Carries a motion platform's electrics, about 40 kg with their hood. Indoors; 40 a year.

- Datum: centre. (u, v) means v mm toward the named side, u anticlockwise.
- M6 rubber mounts, 15 mm high, at x, y: (0, −485), (0, 170), (0, 485), (±455, 170).
- Hood: hexagon, 870 across flats. Its M6 post: centre. Six steel lugs for its rim: welded on at 30°, 150° and 270°, outer faces at (±223, 433).
- Sides 90°, 210°, 330°: drives, M5 (70, 372), (130, 188), (−130, 372), (−70, 188); cable entry, M5 (±38, 423).
- 270°: M5 (±200, 345), (±70, 200), (0, 270).
- 150°: M5 (±200, 345), (±68, 235).
- 30°: M5 (±70, 230), (−200, 362); power supply with its own M4 threads (±75, 350 ± 25).
- 90°: M3 (±75, 105 ± 45); M5 (100, 470).
- 210°, 330°: fans, 115 bore, drawing from below, M4 (±52.5, 115 ± 52.5).
- Earth tags, on bare metal: the M5 at 270° (0, 270), 30° (−200, 362) and 90° (100, 470).

A flat disc does all of this, so I laser-cut it from S235, weld on the hood's lugs and powder coat it. The coat would insulate the three earth tags, so a 15 mm circle round each of their holes is masked and stays bare. The hood's corners lie on a circle of 870 / cos 30° = 1,005 mm. A diameter of 1,020 mm leaves nearly 8 mm beyond them.

With only 15 mm of air over the frame, loose nuts underneath would be hard to reach. I tap the plate instead: 31 M5, 8 M4 and 4 M3, drilled in a jig. At 4.76 mm thick it gives an M5 screw about six turns. The power supply has its own threads, so it gets four 4.5 mm clearance holes and is screwed on from below before the tray goes in.

Five 6.6 mm holes take the mounts and a sixth the post. Four of the mounts lie outside the hood. Under each fan seven slots, 10 mm wide, follow its round bore. Together they open 128 cm², and the bars between them keep the plate whole.

CAD program (FreeCAD, mm):

```python
"""Tray."""

import math
import FreeCAD as App
import Part
from FreeCAD import Vector


def turn(angle):
    return App.Placement(Vector(0, 0, 0), App.Rotation(Vector(0, 0, 1), angle))


def shift(x, y):
    return App.Placement(Vector(x, y, 0), App.Rotation())


THIRDS = (0, 120, 240)
BASE_FRONT = -650
BASE_REAR = 990
BASE_MID = (BASE_FRONT + BASE_REAR) / 2
TRAY_D = 1020
TRAY_T = 4.76
SPINE_MOUNTS, CROSS_MOUNT = (-485, BASE_MID, 485), 455
MOUNTS = [(0, y) for y in SPINE_MOUNTS] + [(x, BASE_MID) for x in (-CROSS_MOUNT, CROSS_MOUNT)]
NOTCH_SIDES = [turn(180 + a) for a in THIRDS]
FRONT, REAR_RIGHT, REAR_LEFT = [turn(a) for a in THIRDS]
DRIVE_Y = -280
DRIVE_HOLES = [(-30, -92), (30, 92)]
DRIVE_PLACES = [side * shift(100 * s, DRIVE_Y) for side in NOTCH_SIDES for s in (1, -1)]
ENTRY_Y = -423
ENTRY_HOLES = [(-38, 0), (38, 0)]
ENTRY_PLACES = [side * shift(0, ENTRY_Y) for side in NOTCH_SIDES]
RAIL_PLACES = [side * shift(0, -345) for side in (FRONT, REAR_LEFT)]
RAIL_HOLES = [(-200, 0), (200, 0)]
SUPPLY_PLACE, SUPPLY_HOLES = REAR_RIGHT * shift(0, -350), [(x, y) for x in (-75, 75) for y in (-25, 25)]
FILTER_PLACE, FILTER_HOLES = REAR_RIGHT * shift(0, -230), [(-70, 0), (70, 0)]
CONTROLLER_PLACE, CONTROLLER_HOLES = REAR_LEFT * shift(0, -235), [(-68, 0), (68, 0)]
BRAKING_PLACE, BRAKING_HOLES = FRONT * shift(0, -200), [(-70, 0), (70, 0)]
BOARD_PLACE = shift(0, 105)
BOARD_HOLES = [(x, y) for x in (-75, 75) for y in (-45, 45)]
FAN_PITCH = 105
FAN_BORE = 115
FAN_PLACES = [side * shift(0, -115) for side in NOTCH_SIDES[1:]]  # they draw air up through the tray, and louvres in the hood let it out
FAN_HOLES = [(x, y) for x in (-FAN_PITCH / 2, FAN_PITCH / 2) for y in (-FAN_PITCH / 2, FAN_PITCH / 2)]
GRILLE_W = 10
GRILLE = [(y, round(2 * math.sqrt((FAN_BORE - GRILLE_W) ** 2 / 4 - y ** 2)) + GRILLE_W) for y in range(-45, 46, 15)]  # each slot's place and length
EARTH_PLACES = [FRONT * shift(0, -270), REAR_RIGHT * shift(-200, -362), shift(-100, 470)]  # tags for the supply, the hood and the base frame
CLEAR = {3: 3.4, 4: 4.5, 5: 5.5, 6: 6.6, 8: 9, 10: 11}


def point(place, x=0.0, y=0.0):
    p = place.multVec(Vector(x, y, 0))
    return round(p.x, 4), round(p.y, 4)


def pattern(places, holes):
    """Where the holes of units at those places fall, in plan."""
    return [point(place, x, y) for place in places for x, y in holes]


TRAY_THREADS = {
    3: pattern([BOARD_PLACE], BOARD_HOLES),
    4: pattern(FAN_PLACES, FAN_HOLES),
    5: pattern(DRIVE_PLACES, DRIVE_HOLES) + pattern(ENTRY_PLACES, ENTRY_HOLES) + pattern(RAIL_PLACES, RAIL_HOLES) + pattern([FILTER_PLACE], FILTER_HOLES)
    + pattern([CONTROLLER_PLACE], CONTROLLER_HOLES) + pattern([BRAKING_PLACE], BRAKING_HOLES) + pattern(EARTH_PLACES, [(0, 0)]),
}
TRAY_HOLES = {CLEAR[6]: MOUNTS + [(0, 0)], CLEAR[4]: pattern([SUPPLY_PLACE], SUPPLY_HOLES)}
TRAY_SLOTS = [(place * shift(0, y), length) for place in FAN_PLACES for y, length in GRILLE]


def slot(length, width):
    """A cutter for a round-ended slot along x, through the tray."""
    r = width / 2
    h = length / 2 - r
    wire = Part.Wire([
        Part.LineSegment(Vector(-h, -r, -1), Vector(h, -r, -1)).toShape(),
        Part.Arc(Vector(h, -r, -1), Vector(h + r, 0, -1), Vector(h, r, -1)).toShape(),
        Part.LineSegment(Vector(h, r, -1), Vector(-h, r, -1)).toShape(),
        Part.Arc(Vector(-h, r, -1), Vector(-h - r, 0, -1), Vector(-h, -r, -1)).toShape(),
    ])
    return Part.Face(wire).extrude(Vector(0, 0, TRAY_T + 2))


cutters = []
for d, spots in (*TRAY_THREADS.items(), *TRAY_HOLES.items()):
    for x, y in spots:
        cutters.append(Part.makeCylinder(d / 2, TRAY_T + 2, Vector(x, y, -1)))
for place, length in TRAY_SLOTS:
    cutters.append(slot(length, GRILLE_W).transformed(place.toMatrix()))

tray = Part.makeCylinder(TRAY_D / 2, TRAY_T).cut(cutters)

result = tray
Part.show(result)
```
